Design the spindle of a wind sensor's cup rotor. Datum: top face of the upper bearing, z up.

- Two ball bearings, 3 mm bore, 4 mm wide, fixed in the housing; outer faces at z = 0 and -31. The spindle must slide through them at assembly. End play 0.1 to 0.5 mm.
- Above: a magnet carrier with a 3.15 mm D-bore, flat 1.08 mm from the axis, from z = 1.5 to 7.5. Bonded on, it needs a stop.
- Below: the rotor hub with a 3.1 mm D-bore, flat 1.1 mm from the axis, from z = -33 to -40. An M3 set screw with a 2 mm tip comes in square to the flat at z = -37. The hub must stay on if that screw loses its preload.
- Up to 3,500 rpm. Wind pushes the rotor sideways with about 3 N at z = -47.5.
- Salt air, never oiled. 3,000 a year.

Salt air and no oil point to stainless steel 316, ground to 2.99 mm so that it slides through the 3 mm bearings. It is 47.5 mm long, chamfered at both ends.

Standard E-clips hold it. Their grooves are 0.7 mm wide and 2.3 mm across. The upper clip rests on the upper bearing and carries the rotor; the lower one sits 0.35 mm below the lower bearing, and that is the end play.

The lower groove is the weak section: 3 N x 15.9 mm = 48 N mm, over 1.19 mm³, gives 40 MPa before any notch effect.

Both ends have a flat 1 mm from the axis. Each flat ends in a step, which stops the carrier at z = 1.5 and the hub at z = -33. In the lower flat a notch, 0.5 mm deeper and 3.5 mm long, takes the set screw's tip. Closed at both ends, it keeps the hub on even without preload.

The model, in FreeCAD:

```python
"""Cup shaft, z up; the brief's datum, the top face of the upper bearing, lies at z = -3 here."""

import FreeCAD as App
import Part
from FreeCAD import Vector

SHAFT_D = 2.99
FLAT_Y = -1
SHAFT_CHAMFER = 0.3
CLIP_GROOVE = 2.3
CLIP_T = 0.6
GROOVE_W = 0.7
END_PLAY = 0.35
CUP_TOWER, CUP_SHAFT = (-34, -3), (-43, 4.5)
NOTCH_Y, NOTCH_W = -0.5, 3.5  # in the lower flat: the set screw's tip keeps the hub on
CARRIER_Z = -1.5
BOWL_Z = -36
ROTOR_SCREW_Z = -40


def grooves(tower):
    """Lower flanks of a shaft's two clip grooves; the upper clip carries the shaft."""
    return tower[0] - END_PLAY - CLIP_T, tower[1] - (GROOVE_W - CLIP_T)


def notch(z):
    return z - NOTCH_W / 2, z + NOTCH_W / 2, NOTCH_Y


CUP_FLATS = [(CUP_SHAFT[0], BOWL_Z, FLAT_Y), notch(ROTOR_SCREW_Z), (CARRIER_Z, CUP_SHAFT[1], FLAT_Y)]
ends = CUP_SHAFT
tower = CUP_TOWER
flats = CUP_FLATS

rod = Part.makeCylinder(SHAFT_D / 2, ends[1] - ends[0], Vector(0, 0, ends[0]))
rims = [edge for edge in rod.Edges if isinstance(edge.Curve, Part.Circle)]
rod = rod.makeChamfer(SHAFT_CHAMFER, rims)
for z in grooves(tower):
    base = Vector(0, 0, z)
    ring = Part.makeCylinder(SHAFT_D, GROOVE_W, base).cut(Part.makeCylinder(CLIP_GROOVE / 2, GROOVE_W, base))
    rod = rod.cut(ring)
for start, end, y in flats:
    flat = Part.makeBox(SHAFT_D, SHAFT_D, end - start, Vector(-SHAFT_D / 2, y - SHAFT_D, start))
    rod = rod.cut(flat)

result = rod.removeSplitter()
Part.show(result)
```
